A control cabinet of about 45 kg hangs under a robot's beam by its roof. Design the roof sheet.

Datum: middle of the cabinet's upper back edge, y negative to the front. The cabinet is 1,376 long and 274 deep. Six M12 studs come down through steel pads at x −596/4/604, y −26/−116, with flange nuts inside. The back wall's sheet ends at z −24 and will be welded on, as will both end walls. In front a door closes against the plane y −274; it is a tray 12 mm deep, of 1.52 mm sheet, with its upper rim flush with the roof's top. The opening starts at z −24. Three hinges sit on the roof, each with two countersunk M4 screws, at x −578/0/578 ±10, y −259. Two lugs for 120 N gas springs will be welded underneath near the ends.

The shop is warm and oily, so joints must close tightly. 150 a year.

Hanging the cabinet takes little strength: 45 kg on six studs is about 75 N each if they share it evenly. With the door up the weight's centre lies near mid-depth, y −137, which is 21 mm in front of the front studs. Those three then carry 441 × 111/90 = 544 N, about 180 N each, and the back of the roof bears up against the pads. Every stud clamps the sheet between a pad and a flange nut. So 1.52 mm DC01 is enough, laser-cut, bent and painted.

The long edges need stiffness. At the front the sheet turns down 24 mm to y −274, as a face for the door. At the back it turns down 24 mm to meet the wall. That puts the long weld on a flat face, where it is easily dressed, and leaves the upper corner as a closed bend. Inside radii are 2 mm.

On the bare sheet the door does not close tightly: its rim meets the front bend, whose outside radius is 3.52 mm, and a slot of 0.6 mm stays open along the top. So a strip of soft, oil-proof foam, 15 mm thick, 10 mm wide and 1,372 mm long, is glued to the painted front lip from z −12 to −22, where it fits between the door's side rims and seals behind the slot. The shut door squeezes it to 10.5 mm, by 30%; where the hinges' nuts and screws stand 2.5 mm out of the door's skin, to 8 mm, by 47%, which soft foam takes. The strip is a bought fitting, and the program builds the sheet alone.

The studs get 13.5 mm holes. The sheet is too thin to thread for the hinges, so six 5.4 mm holes take self-clinching M4 nuts. The hinges then go on from outside without anyone holding a nut.

CAD program (CadQuery, mm):

```python
"""Cabinet roof."""

import cadquery as cq

CLEAR = {3: 3.4, 4: 4.5, 5: 5.5, 6: 6.6, 8: 9, 12: 13.5}
CLINCH_HOLE = {4: 5.4, 5: 6.4, 6: 8.7}
THIN = 1.52
MOUNT_Y = 45
PAD_XS = (1050, 1650, 2250)
CABINET_AT = (1646, 71)
CAB_L = 1376
CAB_D = 274
CAB_R = 2
CAB_LIP = 24
HINGE_XS = (-578, 0, 578)
HINGE_ROOF_Y = -259

ROOF_HOLES = [(x - CABINET_AT[0], s * MOUNT_Y - CABINET_AT[1]) for x in PAD_XS for s in (-1, 1)]
HINGE_HOLE_XS = [x + s * 10 for x in HINGE_XS for s in (-1, 1)]

# the front lip takes a bought foam strip after painting
roof = (
    cq.Workplane("YZ")
    .polyline([
        (0, -CAB_LIP),
        (0, 0),
        (-CAB_D, 0),
        (-CAB_D, -CAB_LIP),
        (THIN - CAB_D, -CAB_LIP),
        (THIN - CAB_D, -THIN),
        (-THIN, -THIN),
        (-THIN, -CAB_LIP),
    ])
    .close()
    .extrude(CAB_L / 2, both=True)
)
roof = roof.edges("|X").edges(">>Z[-2]").fillet(CAB_R)
roof = roof.edges("|X").edges(">Z").fillet(CAB_R + THIN)

roof = (
    roof.faces(">Z").workplane(origin=(0, 0, 0))
    .pushPoints(ROOF_HOLES)
    .hole(CLEAR[12])
    .faces(">Z").workplane(origin=(0, 0, 0))
    .pushPoints([(x, HINGE_ROOF_Y) for x in HINGE_HOLE_XS])
    .hole(CLINCH_HOLE[4])
)

result = roof
```
